Over the right wheel of a robot vacuum a hood must keep dirt in, hold the swing arm down and limit its travel. With x outward from the centreline, y rearward and z up from the floor, the tyre (radius 33.6, x 108 to 131) turns about y 7, z 33, beside a gearbox of 17.6 radius reaching x 151; the arm pivots at y −54.4, z 41.6 on a 13.75 mm radius sleeve at x 113 and an 8 mm journal in an open fork at x 152, and its 8 mm wide upright lug may swing back 25 degrees. Screw bosses stand at (122, −75, 42), (141, 38, 26) and (119, 53, 26), and the ceiling over the wheel is at z 69.7. It takes 45 N from the wheel, anchors a spring pulling 24 N forward at (143, 22, 64.6), and carries a microswitch at (130.5, −35.5), underside z 57.8; 200,000 a year.

A lasting spring pull and the robot's weight call for glass-filled nylon, moulded with 1.8 mm walls.

Over the tyre the roof is a drum of 34.7 mm inside radius. That leaves 1.1 mm round the tyre, and the top reaches z 69.5, just under the ceiling. Beside it the roof drops to a flat at z 57.8, which carries the switch.

The moulding alone does not keep all the dirt in. Its front wall is open 18 mm wide for the arm, which leaves 1.4 mm above the gearbox, 6 mm at full drop, and 2 mm on its outer side, but only about 0.4 mm at the heads of its screws. So a strip of soft nylon bristles is glued just inside the opening, at y −40 to −37, under the flat and down the outer side wall to z 31. Further down, its tape would jam the head of the gearbox's lower front screw, which reaches up to z 29.3. Its tape is 3 mm wide and 0.5 mm thick, which leaves 0.9 mm above the gearbox for the bent bristles. They are 8 mm long, as the gap under the strip's middle grows to about 7 mm at full drop.

Below the gearbox the chassis floor is cut away too, so 12 mm is open down to the bottom cover. A strip 17 mm long with 19 mm bristles is asked of that cover's designer, just in front of the wheel's opening, at y −43 to −40. Beside the gearbox they stand up to z 31, where the hood's strip ends. At full drop the gearbox comes down to 1.6 mm above the cover there, so this tape too is 0.5 mm thick, and the wheel is held up while the cover goes on. Bristles stop hair and grit, but some fine dust will still pass.

The arm is held at both ends: a cap closes over its sleeve, and a keeper stands 0.2 mm above the journal in its fork. A web comes down over the axle to z 50.67, so it takes the wheel's load, and the pivot takes the twist. Its section is about 13.5 × 1.6 mm, and 45 N gives 2 MPa of compression. A short tongue on the flat's front edge stops the lug at full drop. It runs out to x 152.2 and joins the keeper; if it ended 1 mm sooner, a slit only 0.2 mm wide would part the two, too thin for the mould's steel.

The spring's post is 4.2 mm thick with a 4 mm high rib behind it. Above the rib the pull acts at 2.8 mm, about 10 MPa.

CAD program (build123d, mm):

```python
"""Right hood. z is up from the floor and y rearward, but outward is -x here, as the left hood is built at +x and then mirrored."""

from math import acos, atan2, cos, degrees, hypot, radians, sin, tan
from build123d import *

ADD, CUT, KEEP = Mode.ADD, Mode.SUBTRACT, Mode.INTERSECT
SIDES = (1, -1)  # left, right


def step(start, length, angle):
    return start[0] + length * cos(radians(angle)), start[1] + length * sin(radians(angle))


def both(*spots):
    return [(s * x, y) for s in SIDES for x, y in spots]


DRAFT = 0.6  # least draft of walls, ribs and bosses
WALL = 3
RIB = 2.4
CASE_WALL = 1.8
LEAD_IN = 0.3
CASE_COVE = CASE_WALL / 2
ROOT = WALL / 4
BIG, SMALL, TINY = 2.9, 2.2, 2  # thread-forming screws, the first two ISO 7049
PILOT = {BIG: 2.3, SMALL: 1.75, TINY: 1.6}
CLEAR = {BIG: 3.2, SMALL: 2.5}
BOSS = {BIG: 6.4, SMALL: 5, TINY: 4.4}
MOULDED_RUN = 0.2
BELLY_END = 30
FLOOR_Z = 16.5
FLOOR_TOP = FLOOR_Z + WALL
DECK_TOP = 72
DECK_Z = DECK_TOP - WALL
SWITCH_T = 5.8
SWITCH_HOLES = 6.5
FINE_12 = (0.5, 12)
FINE_36 = (0.5, 36)
COARSE_13 = (0.8, 13)
COARSE_14 = (0.8, 14)
COARSE_32 = (0.8, 32)
COARSE_36 = (0.8, 36)


def centres(a, b):
    return a[0] * (a[1] + b[1]) / 2


AXLE_Y = 7
TYRE_R = 33
TYRE_STRETCH = 0.7
WELL_X0 = 106.7
WELL_X1 = 133
WELL_X2 = 151.2
WELL_Y1 = 46
ARM_TRAIN = [(FINE_12, FINE_36), (FINE_12, FINE_36), (COARSE_14, COARSE_32), (COARSE_13, COARSE_36)]  # 57:1
ARM_SHAFTS = [sum(centres(*stage) for stage in ARM_TRAIN[:k]) for k in range(5)]
ARM_L, ARM_TILT, ARM_DROP, ARM_X = ARM_SHAFTS[-1], 8, 25, 133.8
PIVOT_Y, PIVOT_Z = step((AXLE_Y, TYRE_R), ARM_L, 180 - ARM_TILT)
ARM_NOSE_R = 14
ARM_END_R = 17.6
SLEEVE_L = 21
BOX_DEEP = 13.4
SPRING_LEVER = 23
SPRING_X = 143
SPRING_END_Y = 22
SPRING_D = 8
SPRING_POST = 4.2
JOURNAL_D = 8
SADDLE_R = 13.87
CAP_END_X = 133
HOOD_Y = -40
HOOD_Z = 56
HOOD_WALL = 1.8
DRUM_R = TYRE_R + TYRE_STRETCH + 1  # inside the hood; the tyre grows as it is stretched on to its rim
HOOD_SCREWS = [(122, -75, 42), (141, 38, 26), (119, 53, 26)]  # x, y, seat
LIFT_SWITCH_AT, LUG_HALF = (130.5, -35.5), 4


def rect(x0, x1, y0, y1, r=0):
    if r:
        return [(x0 + r, y0 + r, r), (x1 - r, y0 + r, r), (x1 - r, y1 - r, r), (x0 + r, y1 - r, r)]
    return [(x0, y0), (x1, y0), (x1, y1), (x0, y1)]


def mirrored(shape, side):
    return shape if side > 0 else [(-p[0], *p[1:]) for p in reversed(shape)]


def outline(shape, grow=0):
    """A face through corners (x, y), or wrapped round circles (x, y, r), listed anticlockwise."""
    around = list(zip(shape[-1:] + shape[:-1], shape, shape[1:] + shape[:1]))
    if len(shape[0]) == 2:
        corners = []
        for a, b, c in around:
            before, after = (Vector(q[1] - p[1], p[0] - q[0]).normalized() for p, q in ((a, b), (b, c)))
            corners.append(Vector(b) + (before + after) * (grow / (1 + before.dot(after))))
        return Face(Wire.make_polygon(corners))
    if len(shape) == 1:
        return Face(Wire(Edge.make_circle(shape[0][2] + grow, Plane(shape[0][:2]))))
    edges = []
    for a, b, c in around:
        before, after = (degrees(atan2(q[1] - p[1], q[0] - p[0]) - acos((p[2] - q[2]) / hypot(q[0] - p[0], q[1] - p[1])))
                         for p, q in ((a, b), (b, c)))
        arc = [step(b, b[2] + grow, before + k * ((after - before) % 360) / 2) for k in range(3)]
        edges += [Edge.make_three_point_arc(*arc), Edge.make_line(arc[2], step(c, c[2] + grow, after))]
    return Face(Wire(edges))


def prism(shapes, z0, z1, mode=ADD, draft=DRAFT, grow=0, on=Plane.XY, blend=0):
    """Extrudes one outline, or several, from z0 to z1; the draft narrows it toward z1, and blend rounds its edges there and its corners."""
    solids = []
    for shape in shapes if isinstance(shapes[0], list) else [shapes]:
        flipped = z1 < z0
        face = outline(mirrored(shape, -1 if flipped else 1), grow)
        solid = extrude(face, abs(z1 - z0), dir=(0, 0, 1), taper=draft, mode=Mode.PRIVATE).solid()
        if blend:
            _, *upright, far = solid.edges().group_by(Axis.Z, tol_digits=2)
            solid = solid.fillet(blend, far + upright[0] if len(shape[0]) == 2 else far)
        solids.append(on.location * Pos(0, 0, z0) * Rot(0, 180 * flipped, 0) * solid)
    add(solids, mode=mode)


def turned(profile, spots=((0, 0),), mode=ADD, on=Plane.XY, seam=90):
    """Revolves a profile of (r, z) or (r, z, corner radius) about z at each spot."""
    with BuildSketch(Plane.XZ) as section:
        with BuildLine():
            Polyline([p[:2] for p in profile], close=True)
        make_face()
        for r, z, *corner in profile:
            if corner:
                fillet(section.vertices().sort_by_distance((r, z, 0))[0], corner[0])
    solid = revolve(section.sketch, Axis.Z, mode=Mode.PRIVATE).solid()
    add([on.location * Pos(x, y) * Rot(0, 0, seam) * solid for x, y in spots], mode=mode)


def post(d, z0, z1, spots=((0, 0),), mode=ADD, draft=DRAFT, on=Plane.XY):
    """A round boss or core, d across at z0."""
    turned([(0, z0), (d / 2, z0), (d / 2 - abs(z1 - z0) * tan(radians(draft)), z1), (0, z1)], spots, mode, on)


def hole(d, z0, z1, spots=((0, 0),), on=Plane.XY):
    post(d, z0, z1, spots, CUT, 0, on)


def seat(d, mouth, end, spots=((0, 0),), on=Plane.XY, land=5):
    """A bore with a lead-in at its mouth; a wide, deep one has draft down to a straight land."""
    way, drafted = 1 if end > mouth else -1, abs(end - mouth) - land
    wide = d / 2 + drafted * tan(radians(2 * DRAFT))
    entry = [(wide + LEAD_IN, mouth), (wide, mouth + way * LEAD_IN),
             (d / 2, end - way * land)] if d > 3 and drafted > 1.5 else [(d / 2 + LEAD_IN, mouth), (d / 2, mouth + way * LEAD_IN)]
    turned([(0, mouth), *entry, (d / 2, end), (0, end)], spots, CUT, on)


def inside_corners(builder):
    """The edges along which two faces meet in a sharp inside corner."""
    beside, corners = {}, ShapeList()
    for face in builder.faces():
        for edge in face.edges():
            beside.setdefault(edge, []).append(face)
    for edge, faces in beside.items():
        if len(faces) == 2:
            a, b = (face.normal_at(edge @ 0.5) for face in faces)
            if a.get_angle(b) > 45 and a.cross(b).dot(edge % 0.5) < 0:
                corners.append(edge)
    return corners


def cove(builder, radius, *levels, longer=0):
    """Rounds the inside corners that lie at these heights; with no height, those that are not level."""
    def level(edge):
        heights = {round((edge @ u).Z, 2) for u in (0, 0.5, 1)}
        return heights.pop() if len(heights) == 1 else None

    fillet([edge for edge in inside_corners(builder) if edge.length > longer and level(edge) in ([round(z, 2) for z in levels] or [None])], radius)


def ribs(lines, z0, z1):
    """Straight ribs, each from one point to another."""
    prism([[step(end, RIB / 2, degrees(atan2(b[1] - a[1], b[0] - a[0])) + turn) for end, turn in ((a, 90), (a, -90), (b, -90), (b, 90))]
           for a, b in lines], z0, z1)


SWITCH_PEG, SWITCH_SCREW = both((SWITCH_HOLES / 2, 1.6))


def spot(place, x=0, y=0):
    at = (place * Pos(x, y)).position
    return at.X, at.Y


def flipped(side):
    """Turns a piece that is symmetric about its middle plane over for the right side."""
    return Rot(0, 90 - 90 * side, 0)


PIVOT = [(PIVOT_Y, PIVOT_Z)]
LIFT_SWITCH_Z = HOOD_Z + HOOD_WALL + SWITCH_T / 2
LIFT_SWITCHES = [flipped(s) * Pos(*LIFT_SWITCH_AT, s * LIFT_SWITCH_Z) * Rot(180, 0, 0) for s in SIDES]
HOOD_TOP, HOOD_X = HOOD_Z + HOOD_WALL, WELL_X2 + 2.1
HOOD_CAP, KEEPER = (ARM_X - SLEEVE_L, CAP_END_X, PIVOT_Y - 17.2, HOOD_Y + 1), (WELL_X2 + 0.1, HOOD_X, PIVOT_Y - 4, HOOD_Y + 1)
KEEPER_Z, STOP_Y = PIVOT_Z + JOURNAL_D / 2 + MOULDED_RUN, PIVOT_Y + (HOOD_TOP - PIVOT_Z) * tan(radians(ARM_DROP)) + LUG_HALF / cos(radians(ARM_DROP))
HOOD_EARS = [rect(x - 3.7, x + 3.7, *sorted((root, y + (3.7 if y > 0 else -3.7))), 1)
             for (x, y, _), root in zip(HOOD_SCREWS, (HOOD_CAP[2] + 1, BELLY_END + 2, WELL_Y1 + 1))]


def make_left_hood():
    # Covers wheel and arm, holds the arm in its saddle and fork and anchors the spring
    top, x0, x2, rear = HOOD_TOP, WELL_X0 - 2, HOOD_X, WELL_Y1 + 2
    plan = [(x0, HOOD_Y), (x2, HOOD_Y), (x2, BELLY_END + 3), (WELL_X1 + 2, BELLY_END + 3), (WELL_X1 + 2, rear), (x0, rear)]
    drum = rect(x0, WELL_X1 + 2, HOOD_Y, rear)
    cap_x, cap_y = HOOD_CAP[:2], HOOD_CAP[2]
    with BuildPart() as hood:
        prism(plan, FLOOR_TOP, top)
        with BuildPart():
            prism(drum, FLOOR_TOP, DECK_TOP)
            post(2 * (DRUM_R + HOOD_WALL), 100, 160, [(AXLE_Y, TYRE_R)], KEEP, 0, Plane.YZ)
        with BuildPart():  # cap over the pivot
            prism(rect(*HOOD_CAP), HOOD_SCREWS[0][2], top)
            prism(rect(100, 140, PIVOT_Y, HOOD_Y + 3), HOOD_SCREWS[0][2], PIVOT_Z + 5, CUT, 0)
            hole(2 * SADDLE_R, 100, 140, PIVOT, Plane.YZ)
            hole(2 * ARM_NOSE_R + 0.8, cap_x[0] + 3, 140, PIVOT, Plane.YZ)
        prism(rect(*KEEPER), KEEPER_Z, top)  # keeps the journal in its fork
        prism(rect(cap_x[0] + 1.75, cap_x[1] - 1.75, cap_y + 1.6, HOOD_Y + 0.7), FLOOR_TOP, HOOD_Z, CUT, blend=CASE_COVE)
        prism(rect(ARM_X + BOX_DEEP - 2, WELL_X2 + 1, STOP_Y, HOOD_Y + 2), HOOD_Z, top, draft=0)  # stops the drop, and runs into the keeper
        for (x, y, z), lug in zip(HOOD_SCREWS, HOOD_EARS):
            prism(lug, z, z + 2, draft=0)
            hole(CLEAR[BIG], z, z + 2, [(x, y)])
        prism(plan, FLOOR_TOP, HOOD_Z, CUT, grow=-HOOD_WALL, blend=CASE_COVE)
        with BuildPart(mode=CUT) as hollow:
            prism(drum, FLOOR_TOP, DECK_Z, grow=-HOOD_WALL)
            post(2 * DRUM_R, 100, 160, [(AXLE_Y, TYRE_R)], KEEP, 0, Plane.YZ)
            fillet(hollow.edges().filter_by(GeomType.LINE, reverse=True), CASE_COVE)
        prism(rect(WELL_X1 + 0.2, WELL_X2 + 0.1, HOOD_Y - 3, HOOD_Y + 4), FLOOR_TOP, HOOD_Z, CUT)  # lets the arm through; a glued bristle strip closes the gaps
        prism(rect(ARM_X + 2, ARM_X + 15.5, AXLE_Y, AXLE_Y + 1.6), HOOD_Z, TYRE_R + ARM_END_R + 0.07)  # carries the robot's weight
        post(SPRING_POST, top, PIVOT_Z + SPRING_LEVER + SPRING_D / 2, [(SPRING_X, SPRING_END_Y)], draft=1)
        ribs([((SPRING_X, SPRING_END_Y), (SPRING_X, BELLY_END + 2.3))], top, top + 4)
        ribs([((SPRING_X + s * 4, AXLE_Y + 1), (SPRING_X + s * 4, BELLY_END + 2)) for s in SIDES], HOOD_Z, HOOD_Z - 4)
        cove(hood, ROOT, HOOD_Z, longer=10)
        peg, screw = ([spot(LIFT_SWITCHES[0], *at)] for at in (SWITCH_PEG, SWITCH_SCREW))
        post(TINY - 0.05, top, top + 3, peg, draft=0)
        post(BOSS[TINY], HOOD_Z, top - 6, screw)
        seat(PILOT[TINY], top, top - 5, screw)
    return hood.part


result = mirror(make_left_hood(), Plane.YZ)
```
